A toy excavator's cab, built by children from blocks on a 7 mm grid, needs a roof; 50,000 a year. Take the middle of its underside as datum, x forward. Four pegs, 3 mm long and 4.09 mm across their grip, come up from below at x = -14 and 0, y = ±7. A 3 mm thick wall stands on each side with its inner face at y = ±19 and 4.0 mm through holes at x = -14, 0 and 14, 3 mm above the datum. A crosswise beam in front has its face at x = 19 and 4.0 mm holes every 7 mm from y = -14 to 14, also at 3 mm. Behind, three 3.9 mm pegs of the back panel stand upright at x = -21.1, y = -14, 0 and 14, and reach 2.5 mm above the datum. Each peg should hold about 14 N and part by hand, many times over. Further blocks must fit on top.

The roof joins blocks in three directions, so it is a full block itself: 5 x 5 holes, 38 mm square and 6 mm thick. It is moulded in ABS, which is stiff and springs back after each build.

Both walls have their holes at the same x, so the two side edges carry pegs at the same places, -14, 0 and 14. Front and rear edges have theirs at y = ±7, and the front pair takes the beam. The rear pair passes between the back panel's pegs. Each peg is 3 mm long, flush with the outside of a 3 mm wall. It is 3.9 mm thick, with two narrow lands 4.09 mm across that do the gripping.

A 1.2 mm web lies at mid height, with a 1.1 mm rim and a 6.2 mm ring round each hole. The rings are thin enough to spring when a peg enters. The tool parts on the web, through the pegs, so their lands need no draft. Grooves above and below keep the pegs from being thick lumps that sink.

The model, in CadQuery:

```python
"""Roof. The origin is at mid height, 3 mm above the middle of its underside."""

from math import radians, tan
import cadquery as cq

P = 7  # grid
EDGE, THICK, RIM, WEB = 5, 6, 1.1, 1.2  # outer hole to edge; a block's thickness, rim and middle web
HOLE, RING = 4, 6.2
GRIP, SLIP = 0.09, 0.1  # a peg's two lands are over its hole's size, the rest of it under
LAND_W, LAND_L, LAND_RAMP = 0.8, 2, 0.5  # they spring the ring oval: about 14 N a peg
PEG, PEG_L, LEAD = HOLE - SLIP, 3, 0.4
GROOVE_W = 1.4
GROOVE_L = 2.1
DRAFT = 0.5


def row(count):
    """Places of count holes on the grid, about their middle."""
    return [(i - (count - 1) / 2) * P for i in range(count)]


def lands(bore, start, end):
    """Two narrow lands along x, in the plane z = 0, that grip a bore."""
    r = (bore + GRIP) / 2
    return (
        cq.Workplane("XY")
        .polyline([(start, 0), (start, r), (end, r), (end + LAND_RAMP, r - GRIP - SLIP), (end + LAND_RAMP, 0)])
        .close()
        .revolve(360, (0, 0, 0), (1, 0, 0))
        .intersect(cq.Workplane("XY").box(4 * end, 2 * bore, LAND_W))
    )


def peg():
    """A peg along +x from a block's edge, grooved on both sides to just short of its tip."""
    grooves = (
        cq.Workplane("XY")
        .pushPoints([(0, 0, side * (WEB + PEG) / 2) for side in (-1, 1)])
        .box(2 * GROOVE_L, GROOVE_W, PEG)
    )
    return (
        cq.Workplane("YZ", origin=(-RIM / 2, 0, 0))
        .circle(PEG / 2)
        .extrude(PEG_L + RIM / 2)
        .faces(">X")
        .edges()
        .chamfer(LEAD)
        .union(lands(HOLE, -RIM / 2, LAND_L))
        .cut(grooves)
    )


def block(length, width, holes, pegs):
    """Any block: a rim round a middle web, a ring round each hole, pegs on the parting line."""
    body = cq.Workplane("XY").rect(length, width).extrude(THICK / 2, both=True, taper=DRAFT)

    # The pockets are widest at the block's faces and narrow towards the web
    depth = (THICK - WEB) / 2
    inset = 2 * (RIM - depth * tan(radians(DRAFT)))
    pocket = (
        cq.Workplane("XY", origin=(0, 0, THICK / 2))
        .rect(length - inset, width - inset)
        .extrude(-depth, taper=DRAFT)
    )
    body = body.cut(pocket).cut(pocket.rotate((0, 0, 0), (1, 0, 0), 180))

    rings = cq.Workplane("XY").pushPoints(holes).circle(RING / 2).extrude(THICK / 2, both=True, taper=DRAFT)
    bores = cq.Workplane("XY", origin=(0, 0, -THICK / 2)).pushPoints(holes).circle(HOLE / 2).extrude(THICK)
    body = body.union(rings).cut(bores)

    edge_peg = peg().translate((EDGE, 0, 0))
    for x, y, normal in pegs:
        body = body.union(edge_peg.rotate((0, 0, 0), (0, 0, 1), normal).translate((x, y, 0)))
    return body


long = 5
wide = 5
firsts = (0, 0, 1, 1)

xs, ys = row(long), row(wide)
south, north, east, west = firsts
# Each peg: the hole it lies beside, and its direction in degrees
pegs = [(x, ys[0], -90) for x in xs[south::2]] + [(x, ys[-1], 90) for x in xs[north::2]]
pegs += [(xs[-1], y, 0) for y in ys[east::2]] + [(xs[0], y, 180) for y in ys[west::2]]

result = block(2 * (xs[-1] + EDGE), 2 * (ys[-1] + EDGE), [(x, y) for x in xs for y in ys], pegs)
```
